Keyways leave a motor's rotor up to 24 g mm out of balance in one end plane, and each rotor must be corrected at both ends with epoxy putty. The part that holds the putty is pressed on a 24.04 mm steel shaft seat against the end of the magnet core, which is 48.4 mm across. At one end only 5 mm of seat is free, the outer 2 mm of it a grinding relief 0.2 mm deep, and beyond it the shaft thickens to 29 mm. The rotor must pass a 51.6 mm stator bore. It turns at 3000 rpm and gets hot, perhaps 120 °C. Forty thousand are needed a year.

The ring lies right against the magnets, so it must not carry their flux. Aluminium 6061 is not magnetic and adds little inertia. A round part with a press fit is turned from bar, with bore and rim in one chucking so that they run true.

The bore is 23.98 mm, 0.06 mm tight. Aluminium outgrows steel by about 0.0003 mm per kelvin here, so the grip lasts through a rise of some 200 K.

The body is 5 mm thick, which fills the free length up to the thicker shaft. There the relief and the bore's 0.5 mm lead-in leave 2.5 mm that grips. At about 75 MPa and a friction of 0.1 it holds over 1 kN cold and about half as much at 120 °C, ample for a ring of 19 g. At 46 mm outside, the ring stays within the core's diameter and passes the stator. A rim 2 mm thick reaches 4 mm further out, over the thicker shaft.

Putty goes under the rim, so rotation presses it outward against metal instead of peeling it off. Inside the rim's 42 mm there are 6.5 mm to the shaft, enough for pellets 5 mm thick.

The model, in CadQuery:

```python
"""Balance ring. Its back lies on the core, and its rim holds the putty."""

import cadquery as cq

LEAD_IN = 0.5
BALANCE_D, BALANCE_BORE, BALANCE_T, BALANCE_RIM, BALANCE_L = 46, 23.98, 5, 2, 9  # one at each end of the core

BALANCE_CUT = [(BALANCE_D / 2 - BALANCE_RIM, BALANCE_L), (BALANCE_D / 2 - BALANCE_RIM, BALANCE_T), (BALANCE_BORE / 2 + LEAD_IN, BALANCE_T),
               (BALANCE_BORE / 2, BALANCE_T - LEAD_IN), (BALANCE_BORE / 2, LEAD_IN), (BALANCE_BORE / 2 + LEAD_IN, 0)]

r = BALANCE_D / 2
ring = (
    cq.Workplane("XZ")
    .polyline([*BALANCE_CUT, (r - LEAD_IN, 0), (r, LEAD_IN), (r, BALANCE_L - LEAD_IN), (r - LEAD_IN, BALANCE_L)])
    .close()
    .revolve(360, (0, 0, 0), (0, 1, 0))
)

result = ring
```
